- Positive terminal of a cylindrical battery cell. Pack builders resistance-weld a nickel strip, 10 mm wide, to it.
- Datum: the upper face of the vent disc's rim, on which the part lies.
- Contact: flat over 10 mm or more, within 0.3 mm of the cell's rim, which is 2.85 mm up.
- The disc's aluminium edge, 29.1 mm across inside, is folded over the part, in to 23.6 mm diameter, and feeds it the current.
- An insulating washer with a 17.4 mm bore surrounds the contact, underside at 2.35 mm.
- Under gas pressure the disc's centre flips up to about 0.7 mm and must not be stopped. Later the disc bursts, and gas fed through 38 mm² must get out.
- Until then, up to 2.4 MPa under the disc presses its rim against the part, 1.7 kN in all.
- 35 A continuous, 90 A for 10 s.
- -40 to 80 °C, open to air.
- 5 million a year.

Nickel strip resistance-welds readily to steel, so the cap is DC01 sheet, 0.8 mm thick, nickel-plated against rust. It is blanked, drawn and pierced.

A flat flange, 28.9 mm across, drops into the disc's edge with 0.1 mm all round. It passes the 1.7 kN on to the folded edge; its bending is to be tested. From it a button rises to the rim's level. Its wall slopes at 50 degrees, an easy draw, and passes through the washer with about 1 mm to spare. The top is flat over 13 mm.

Under the button 2.05 mm is free, so the disc flips with about 1.3 mm left above it.

Four 4.2 mm windows on a 15.6 mm circle straddle the button's shoulder. Of their 55 mm² in plan, about 39 lies inside the wall's foot, just above the 38 that feeds them. With their rounded edges they leave 11 mm of the contact whole.

The steel between them is about 22 mm² at its narrowest and carries 90 / 22 = 4 A/mm² in the pulse.

The model, in CadQuery:

```python
"""Terminal cap."""

from math import cos, hypot, radians, sin, tan
import cadquery as cq

CELL_D, CELL_H = 32.4, 71  # mates with a holder for cell 32700
SLEEVE_T = 0.1
WASHER_T = 0.4
MOUTH_T = 0.5
GASKET_WALL = 0.6
CAP_T, CAP_BEND = 0.8, 0.8
BUTTON_D, BUTTON_ANGLE = 14.5, 50  # positive contact, flat over 13 for a welded strip
WINDOWS, WINDOW_D, WINDOW_CIRCLE, WINDOW_TURN, WINDOW_EDGE = 4, 4.2, 15.6, 63, 0.2
DISC_T = 0.45
PLAY = 0.1
CELL_R = CELL_D / 2
CAN_R = CELL_R - SLEEVE_T
MOUTH_R = CAN_R - MOUTH_T
HEADER_R = MOUTH_R - GASKET_WALL
CAP_R = HEADER_R - DISC_T - PLAY
Z_CRIMP = CELL_H - SLEEVE_T - WASHER_T
Z_HEM = Z_CRIMP - MOUTH_T - GASKET_WALL
Z_CAP = Z_HEM - DISC_T - CAP_T

top = CELL_H - Z_CAP
slope = radians(BUTTON_ANGLE)
foot = BUTTON_D / 2 + (top - CAP_T) / tan(slope)
outer_bend = CAP_BEND + CAP_T


def foot_bend(radius, angle):
    """A point on the bend at the button's foot, its centre above the sheet."""
    x, z = foot + CAP_BEND * tan(slope / 2), CAP_T + CAP_BEND
    return x - radius * sin(angle), z - radius * cos(angle)


def top_bend(radius, angle):
    """A point on the bend at the button's top, its centre below the sheet."""
    x, z = BUTTON_D / 2 - outer_bend * tan(slope / 2), top - outer_bend
    return x + radius * sin(angle), z + radius * cos(angle)


def on_upper_face(edge):
    """Whether an edge lies above the middle of the sheet."""
    p = edge.positionAt(0.5)
    middle = top - (hypot(p.x, p.y) - BUTTON_D / 2) * tan(slope) - CAP_T / 2 / cos(slope)
    return p.z > min(max(middle, CAP_T / 2), top - CAP_T / 2)


cap = (
    cq.Workplane("XZ")
    .moveTo(CAP_R, CAP_T)
    .lineTo(*foot_bend(CAP_BEND, 0))
    .threePointArc(foot_bend(CAP_BEND, slope / 2), foot_bend(CAP_BEND, slope))
    .lineTo(*top_bend(outer_bend, slope))
    .threePointArc(top_bend(outer_bend, slope / 2), top_bend(outer_bend, 0))
    .lineTo(0, top)
    .lineTo(0, top - CAP_T)
    .lineTo(*top_bend(CAP_BEND, 0))
    .threePointArc(top_bend(CAP_BEND, slope / 2), top_bend(CAP_BEND, slope))
    .lineTo(*foot_bend(outer_bend, slope))
    .threePointArc(foot_bend(outer_bend, slope / 2), foot_bend(outer_bend, 0))
    .lineTo(CAP_R, 0)
    .close()
    .revolve(360, (0, 0), (0, 1))
)

windows = (
    cq.Workplane("XY")
    .polarArray(WINDOW_CIRCLE / 2, WINDOW_TURN, 360, WINDOWS)
    .circle(WINDOW_D / 2)
    .extrude(2 * top, both=True)
)
cap = cap.cut(windows)

# round the windows' upper rims
result = (
    cap.faces("%CYLINDER")
    .filter(lambda f: f.BoundingBox().xlen < CAP_R)
    .edges("not |Z")
    .filter(on_upper_face)
    .fillet(WINDOW_EDGE)
)
```
